A toy spider needs a long curved fang under the right front of its body, for looks only, and 50,000 a year are wanted. It hangs from the flat underside of a floor plate (z = 0), where, on the fang's own centre line, a 3.8 mm hole, 4 mm deep, at y = -47 mm locates it and a 2.3 mm thread-forming screw comes down from above at y = -55.5 mm and reaches z = -6; y = 0 is the body's middle and the front is negative. Above z = 0 it must keep ahead of the head's nose at y = -70.3, it may hang no lower than z = -12 so as to clear carpet, and it must have no sharp point, since children will pull and drop it.

A solid fang this size would sink and cool slowly, so I make it a rim round a 2 mm web, cored from both sides. Most of the rim is about 1.5 to 1.9 mm thick at the web, but it narrows to 0.7 mm at the step under the tip, at y = -97. The root's rear end is a solid wedge up to 3.4 mm thick, which may sink a little. The drafts thin the rim outward; the root's top comes down to 1.0 mm at its outer edges. The mould parts along the ridge, and 2° of draft on the flanks suits the pointed look. ABS takes the knocks.

The root is about 19 mm wide. The draft slopes its top 2° down to each side, so it bears on the plate along its middle only and stands 0.3 mm off at its edges. A 3.7 mm peg goes into the locating hole, and a 5.2 mm post takes the screw 8.5 mm further forward. Together they stop the fang from turning. It can still rock about 1.6° each way before the peg binds in its hole, which a part for looks can bear. The screw's hole runs across the mould's draw, so a side pin forms it.

From the root the keel drops to -8.7 mm, with a small pip to -9.1 mm. The blade then sweeps up to z = 27 and forward to y = -107. It passes above z = 0 only ahead of y = -71.5, clear of the nose. The tip ends in a blunt face about 1.6 mm wide with rounded corners.

The part in build123d (millimetres):

```python
"""Right fang."""

import cmath
import math
from functools import cache
from build123d import *

DRAFT = 1.0
PIN_DRAFT = 0.6
SLIP = 0.1  # on a fit that stands still
PILOT = 1.8
FANG_PEG = -47
FANG_SCREW = -55.5
FANG_PEG_D = 3.8
FANG_PIP = -50.5
FANG_SIDE = [(-36, 0), (-36, -1.4, 0.5), (-47.3, -8.7), (-55, -8.6, 10), (-69.5, -6.2), (-79.3, 0.5), (-84.5, 12), (-96, 14), (-97, 17),
             (-106.9, 18.6, 1), (-106.9, 21, 1), (-96, 25, 8), (-84.5, 27, 4), (-80, 22, 4), (-76.5, 10, 6), (-71.5, 0)]
FANG_PLAN = [(8, -35), (9.6, -42, 8), (8.8, -47, 6), (4.4, -53, 6), (4.3, -79.3, 1), (3.2, -84, 1), (2.5, -96, 1), (0.8, -107.1, 0.8),
             (-0.8, -107.1, 0.8), (-2.3, -96, 1), (-2.9, -84, 1), (-4.7, -79.3, 1), (-5.1, -70, 6), (-9.5, -62.5, 9), (-9.7, -43, 8), (-6.3, -35)]
CUT, KEEP = Mode.SUBTRACT, Mode.INTERSECT


def outline(corners, plane=Plane.XY):
    """A face inside the corners (x, y) or (x, y, radius)."""
    spots = [complex(*c[:2]) for c in corners]
    if sum((a.conjugate() * b).imag for a, b in zip(spots, spots[1:] + spots[:1])) < 0:
        corners, spots = corners[::-1], spots[::-1]
    bends = []
    for k, here in enumerate(spots):
        before, after = spots[k - 1] - here, spots[(k + 1) % len(spots)] - here
        half = abs(cmath.phase(after / before)) / 2
        radius = corners[k][2] if len(corners[k]) > 2 else 0
        reach, a, b = radius / math.tan(half), before / abs(before), after / abs(after)
        bends.append((here + a * reach, here + (a + b) / abs(a + b) * radius * (1 / math.sin(half) - 1), here + b * reach) if radius else (here,) * 3)
    edges = []
    for bend, following in zip(bends, bends[1:] + bends[:1]):
        start, middle, end, onward = [(p.real, p.imag, 0) for p in (*bend, following[0])]
        if start != end:
            edges.append(Edge.make_three_point_arc(start, middle, end))
        edges.append(Edge.make_line(end, onward))
    return plane * Face(Wire(edges))


def inset(corners, by):
    """The same outline, moved inward."""
    spots = [complex(*c[:2]) for c in corners]
    inward = 1j if sum((a.conjugate() * b).imag for a, b in zip(spots, spots[1:] + spots[:1])) > 0 else -1j
    moved = []
    for k, here in enumerate(spots):
        a, b = here - spots[k - 1], spots[(k + 1) % len(spots)] - here
        a, b = a / abs(a), b / abs(b)
        spot = here + inward * by * (a + b) / (1 + (a.conjugate() * b).real)
        convex = (b / a / inward).real > 0
        moved.append((spot.real, spot.imag, *(max(r - by if convex else r + by, 0.4) for r in corners[k][2:])))
    return moved


def rectangle(x0, x1, y0, y1, radius=0):
    return [(x, y, radius) if radius else (x, y) for x, y in ((x0, y0), (x1, y0), (x1, y1), (x0, y1))]


def block(corners, z0, z1, draft=0.0, plane=Plane.XY):
    """An outline raised from z0 to z1; it narrows on the way by the draft."""
    face = outline(corners, plane.offset(z0))
    if not draft:
        return Solid.extrude(face, plane.z_dir * (z1 - z0))
    return Solid.make_loft([face.outer_wire(), outline(inset(corners, abs(z1 - z0) * math.tan(math.radians(draft))), plane.offset(z1)).outer_wire()], ruled=True)


def post(at, d, z0, z1, draft=0.0, plane=Plane.XY):
    """A round post or core pin, d across at z0; it narrows toward z1 by the draft."""
    foot = Plane(plane.from_local_coords((*at, z0)), x_dir=plane.x_dir, z_dir=plane.z_dir * (z1 - z0))
    if not draft:
        return Solid.make_cylinder(d / 2, abs(z1 - z0), foot)
    return Solid.make_cone(d / 2, d / 2 - abs(z1 - z0) * math.tan(math.radians(draft)), abs(z1 - z0), foot)


def peg(at, d, z0, z1, plane=Plane.XY):
    """A peg with a lead-in at its tip z1."""
    tip = z1 - math.copysign(0.35, z1 - z0)
    return post(at, d, z0, tip, plane=plane) + post(at, d, tip, z1, 35, plane)


def pilot(at, z0, z1, plane=Plane.XY):
    """The cored hole for a thread-forming screw that enters at z0."""
    return post(at, PILOT + 0.07, z0, z1, PIN_DRAFT, plane)


def fang_pilot():
    return pilot((0, FANG_SCREW), 0, -6.8)


@cache
def make_right_fang():
    """A rim round a web, cored from both sides; x = 0 is its parting."""
    pockets = [[(-41.3, -1.5, 0.5), (-41.3, -3, 0.5), (-47.7, -6.9, 0.6), (-55, -6.7, 6), (-68.8, -4.4, 1), (-70.8, -3, 0.5), (-70.8, -1.5, 0.5)],
               [(-72.8, -1.7, 0.6), (-77.8, 1.6, 0.6), (-83.3, 13.5, 1), (-94.5, 16, 0.6), (-100, 20.3, 0.6), (-95.5, 23.2, 1), (-85.2, 25.1, 2.5), (-81.6, 21.2, 2.5),
                (-78.1, 9.4, 5)]]
    with BuildPart() as fang:
        for s in (-1, 1):
            add(block(FANG_SIDE, 0, s * 10, 2, Plane.YZ))
        add(block(inset(FANG_SIDE, -0.2), -0.3, 0.3, plane=Plane.YZ) - block(rectangle(-1, 1, -73, -30), -3.5, 5))  # the seam along its keel
        add(post((0, FANG_PIP), 2.4, -8.2, -9.1, 20))
        add(block(FANG_PLAN, -15, 30), mode=KEEP)
        for s in (-1, 1):
            add([block(pocket, s, s * 11, -DRAFT, Plane.YZ) for pocket in pockets], mode=CUT)
        add([peg((0, FANG_PEG), FANG_PEG_D - SLIP, -1, 4), post((0, FANG_SCREW), 5.2, -1, -7.6)])
        add(fang_pilot(), mode=CUT)
    return fang.part


result = make_right_fang()
```
